Water passages of 6.5 mm bore, drilled from the edge of a 12.7 mm thick 6061-T6 electrode plate, must be closed for good where the drill went in. Each mouth is counterbored 8 mm in diameter and 8 mm deep, with a 45 degree countersink that opens to 11 mm at the plate's edge. Inside is deionised water at 3 bar and up to 90 °C; outside is a vacuum with oxygen and fluorine plasma, into which nothing may leak, and no seal of rubber or thread is allowed. There are four mouths on each of six plates, so 960 closures a year.

A weld needs no seal, so the closure is a small plug of the plate's own alloy, 6061-T6, which fuses with it and stands the plasma equally well.

The plug is 7.95 mm in diameter, 0.05 mm less than its seat, so it slides in by hand yet stays central. It is 8 mm long: it rests on the step where the 6.5 mm passage begins, and its outer end lies level with the plate's edge.

That outer end has a 1.5 mm chamfer. With the countersink opposite, it forms a V groove 3 mm wide and 1.5 mm deep all round, so the weld reaches below the surface instead of lying on top. A 0.4 mm chamfer at the inner end helps the plug to enter.

Water against vacuum pushes with only 20 N (0.4 N/mm² x 50 mm²), so tightness matters here, not strength. The plugs are turned and parted from bar.

The model, in OpenSCAD:

```openscad
// Passage plug. The chamfer at z = 0 takes the weld.

$fn = 96;

PLUG = [8, 8];
PLUG_BEVEL = 1.5;

d = PLUG[0] - 0.05;
length = PLUG[1];

// A profile of (diameter, z), revolved about z.
module turned(profile) {
    rotate_extrude()
        polygon([for (p = profile) [p[0] / 2, p[1]]]);
}

turned([
    [0, 0],
    [d - 2 * PLUG_BEVEL, 0],
    [d, PLUG_BEVEL],
    [d, length - 0.4],
    [d - 0.8, length],
    [0, length]
]);
```
